Where a 3.4 mm PVC-sheathed lead leaves a potted switch case, a bush has to hold it against a 20 N pull, keep liquid resin in, and ease the bend. The case lies in a groove; heights are from the groove's floor, lengths from the end of the sheath. The lead's axis is at 2.2 mm. The case is open below, with its underside at 0.3 mm. It offers a pocket 5.2 mm wide and 2.6 mm high from 0 to 1.2 mm, then a rear wall to 2.2 mm with a way out that is 4.0 mm wide at the bottom and narrows by 3° a side up to the lead's axis, then arches over the lead with a radius of 1.75 mm. Behind the case the groove's mouth is 4.8 mm wide and its surface at 4.5 mm. When loosened, the switch slides on the floor, and the bush may touch it. Oil mist is present. Supply 60,000 a year.

TPU fuses to PVC, so the bush is moulded straight onto the sheath and needs no clamp. Two ears, 1.2 mm long and 5.2 mm across, fill the pocket ahead of the case's rear wall. They overlap the wall by about 0.6 mm a side; over 2.3 mm of height a 20 N pull gives roughly 7 MPa, to be tested.

The neck is 4.0 mm wide. The way out narrows, so it squeezes the neck as the bush is pressed in, and this dams the resin up to the lead's axis. Above it the arch leaves 0.05 mm round the sheath. The sleeve's end face covers this gap, and the bush goes in wet with resin to fill it; a trial potting must show that none runs out. Behind the case a sleeve, 4.4 mm across and 3 mm long, adds 0.5 mm round the sheath, but 0.3 mm under it, and eases the bend. It passes the 4.8 mm mouth and stays 0.1 mm below the surface.

The underside is cut flat at 0.2 mm, 0.1 mm lower than the case, so the loosened switch's tail slides on the soft bush. The mould parts on the lead's axis.

The part in build123d (millimetres):

```python
"""Lead bush. Moulded onto the lead's sheath. Its ears take a pull on the lead into the case, its neck dams the resin, and its sleeve eases the bend.
x runs from the switch's nose to the lead, so the brief's lengths start at x = 16.8; z = 0 is the groove's floor."""

from build123d import *

EDGE = 0.2  # edge break
SWITCH_LENGTH = 19
LIFT = 0.3  # the screw jacks the case so far off the floor; loosened, it drops and slides
POCKET_LEDGE = 2.6
LEAD_D = 3.4
SLEEVE_D, SLEEVE_LENGTH = 4.4, 3  # the part of the lead's bush that stands out behind the case
BUSH_AT, BUSH_NECK = 16.8, 4  # the sheath ends at the bush's inner face
BUSH_FOOT = 0.2  # its flat underside, on which the loosened switch's tail slides
EAR_LENGTH, EAR_SPAN = 1.2, 5.2  # the bush's ears, ahead of the case's rear wall
BOARD_T = 0.8
BOARD_Z = POCKET_LEDGE - BOARD_T
LEAD_Z = BOARD_Z + BOARD_T / 2
UP = (Align.CENTER, Align.CENTER, Align.MIN)


def strip(start, end, width, radius, level=LIFT):
    """A rounded rectangle on the underside of case or bush, from start to end along the switch."""
    with BuildSketch(Plane.XY.offset(level)) as outline:
        with Locations(((start + end) / 2, 0)):
            RectangleRounded(end - start, width, radius)
    return outline.sketch


with BuildPart() as bush:
    extrude(strip(BUSH_AT, BUSH_AT + EAR_LENGTH, EAR_SPAN, EDGE, BUSH_FOOT), amount=POCKET_LEDGE - BUSH_FOOT)
    with Locations((SWITCH_LENGTH, 0, BUSH_FOOT)):
        Box(SWITCH_LENGTH - BUSH_AT, BUSH_NECK, LEAD_Z - BUSH_FOOT, align=(Align.MAX, Align.CENTER, Align.MIN))
    with Locations(Location((SWITCH_LENGTH, 0, LEAD_Z), (0, 90, 0))):
        Cylinder(SLEEVE_D / 2, SLEEVE_LENGTH, align=UP)
        Cylinder(LEAD_D / 2, SWITCH_LENGTH, mode=Mode.SUBTRACT)
    split(bisect_by=Plane.XY.offset(BUSH_FOOT))

result = bush.part
```
